The first segment of a robot finger is a painted aluminium casting, too slippery to hold things. It needs a grippy surface on the palm side that survives rental use.

Datum: the knuckle axis, z along the finger, y toward its back. The smooth form of the finished finger, grip included, measures:
- z 0: 14.2 mm wide, y −8.2 to 9.8
- z 8: 15.0 mm wide, y −7.3 to 9.5
- z 16: 15.0 mm wide, y −6.4 to 9.1
- z 24: 14.4 mm wide, y −5.2 to 8.9
- z 30: 13.6 mm wide, y −6.4 to 8.1

On the palm side the casting is cut back from this form, to y −6.2 at z 0 and y −5.9 at z 30, and its forks are open there up to z 6.4 and from z 26.6.

The casting may be recessed by up to 1 mm to make room. On both flanks keep a radius of 2.5 mm clear about the pin axes at y 0, z 0 and y −2.4, z 32; the pockets of the pin heads reach 2.4 mm out. Also leave open a pin window that begins at z 28 near y 0.6. The finger's servo can press the middle of this segment onto an object with about 100 N, with rubbing in any direction. 4,000 a year.

Rubbing will try to peel the grip off, so a patch that relies on its bond alone is a poor choice. I mould TPU over the casting as one closed piece. A pad covers the palm side from about z 8 to 25 and runs round both flanks. From there two straps cross the back, roughly 4.5 mm wide near the knuckle and 3.3 mm near the far end, so the sleeve also holds by its shape. The pad is rounded, so a hard flat object touches perhaps 12 by 3 mm of it. There 100 N is about 3 MPa, well below TPU's strength of some 30 MPa. Rubbing may drag with up to about 100 N too. Along the finger the 0.9 mm step at the pad's end takes that over some 25 mm round palm and flanks, at 4.4 MPa even without the bond; sideways the much larger flanks take it.

Between the straps the back stays bare, since nothing is gripped there. The flank edges curve away from both pin heads and stop short of the pin window.

The layer is 0.9 mm thick, within the permitted recess, and its outside follows the finger's finished form, so no edge stands up to catch. The band's outline widens by 1 degree toward both sides, which lets the casting's recess leave its mould.

The part in CadQuery (millimetres):

```python
"""Finger sleeve."""

import math
import cadquery as cq

DRAFT = 1
RUBBER = 0.9
FIRST_ROWS = [(-9, 6.9, -8.5, 11, 5), (0, 7.1, -8.2, 9.8, 4), (8, 7.5, -7.3, 9.5, 2.9), (16, 7.5, -6.4, 9.1, 2.55), (24, 7.2, -5.2, 8.9, 2.7), (30, 6.8, -6.4, 8.1, 3.3), (37, 6.4, -7.5, 5.6, 3.8)]
FIRST_BAND = [(-12, 8.6), (0.5, 8, 6), (5, -0.6, 3), (14, -0.6), (14, 2), (8, 4.8, 3), (4.6, 9.6, 5), (5.6, 20, 20), (7.6, 27.8, 1.5), (14, 29.6), (14, 31.4), (6, 31.2, 2), (2.5, 27, 4), (-12, 24.6)]


def profile(plane, corners):
    """A sketch of straight lines with rounded corners."""
    points = [cq.Vector(c[0], c[1], 0) for c in corners]
    sketch = cq.Workplane(plane).moveTo(*corners[0][:2])
    for k in range(1, len(corners)):
        p, corner = points[k], corners[k]
        if len(corner) == 2:
            sketch = sketch.lineTo(p.x, p.y)
            continue
        r = corner[2]
        a, b = (points[k - 1] - p).normalized(), (points[(k + 1) % len(points)] - p).normalized()
        half = a.getAngle(b) / 2
        start = p + a * (r / math.tan(half))
        middle = p + (a + b).normalized() * (r / math.sin(half) - r)
        end = p + b * (r / math.tan(half))
        sketch = sketch.lineTo(start.x, start.y).threePointArc((middle.x, middle.y), (end.x, end.y))
    return sketch.close()


def widening(corners, half):
    """A side outline that widens from the middle plane to both sides: what a mould takes away."""
    one = profile("YZ", corners).extrude(half, taper=-DRAFT)
    return one.union(one.mirror("YZ"))


def between(rows, z):
    """The row at z, on curves that pass through the given rows and never overshoot them."""
    rates = [[(v - u) / (b[0] - a[0]) for u, v in zip(a, b)] for a, b in zip(rows, rows[1:])]
    slopes = [rates[0], *([2 * p * q / (p + q) if p * q > 0 else 0 for p, q in zip(a, b)] for a, b in zip(rates, rates[1:])), rates[-1]]
    k = min(max(sum(r[0] <= z for r in rows) - 1, 0), len(rows) - 2)
    h = rows[k + 1][0] - rows[k][0]
    t = (z - rows[k][0]) / h
    return [(1 + 2 * t) * (1 - t) ** 2 * a + t * (1 - t) ** 2 * h * p + t * t * (3 - 2 * t) * b + t * t * (t - 1) * h * q
            for a, b, p, q in zip(rows[k], rows[k + 1], slopes[k], slopes[k + 1])]


def steps(z0, z1, count):
    return [z0 + (z1 - z0) * k / (count - 1) for k in range(count)]


def arch(x0, x1, rise, fullness, count):
    """Evenly spaced points of half a superellipse from x1 over to x0; its flanks lean in for draft."""
    lean = 1.5 * math.tan(math.radians(DRAFT)) * rise
    turns = [(math.cos(t), abs(math.sin(t)) ** (2 / fullness) if 0 < k < 400 else 0) for k, t in enumerate(steps(0, math.pi, 401))]
    fine = [((x0 + x1) / 2 + ((x1 - x0) / 2 - lean * s) * math.copysign(abs(c) ** (2 / fullness), c), rise * s) for c, s in turns]
    run = [0]
    for a, b in zip(fine, fine[1:]):
        run.append(run[-1] + math.dist(a, b))
    spots = [(min(sum(r <= s for r in run) - 1, 399), s) for s in steps(0, run[-1], count + 1)]
    return [tuple(u + (v - u) * (s - run[i]) / (run[i + 1] - run[i]) for u, v in zip(fine[i], fine[i + 1])) for i, s in spots]


def closed(points, start):
    points = points[start:] + points[:start]
    edge = cq.Edge.makeSpline([cq.Vector(*p) for p in points], periodic=True, parameters=list(range(len(points) + 1)))
    return cq.Wire.assembleEdges([edge])


def digit_skin(rows, under=0.0):
    """The smooth body of a finger segment, or what lies a given depth under it."""
    rows = [between(rows, z) for z in steps(rows[0][0], rows[-1][0], 9)]
    rows = [(z, w - under, y0 + under, y1 - under, n) for z, w, y0, y1, n in rows]
    wires = []
    for z, w, y0, y1, n in rows:
        half = arch(-w, w, (y1 - y0) / 2, n, 10)[:-1]
        wires.append(closed([(s * x, (y0 + y1) / 2 + s * y, z) for s in (1, -1) for x, y in half], 14))
    return cq.Workplane(obj=cq.Solid.makeLoft(wires))


sleeve_zone = widening(FIRST_BAND, 10).cut(digit_skin(FIRST_ROWS, RUBBER))

result = digit_skin(FIRST_ROWS).intersect(sleeve_zone, clean=True)
```
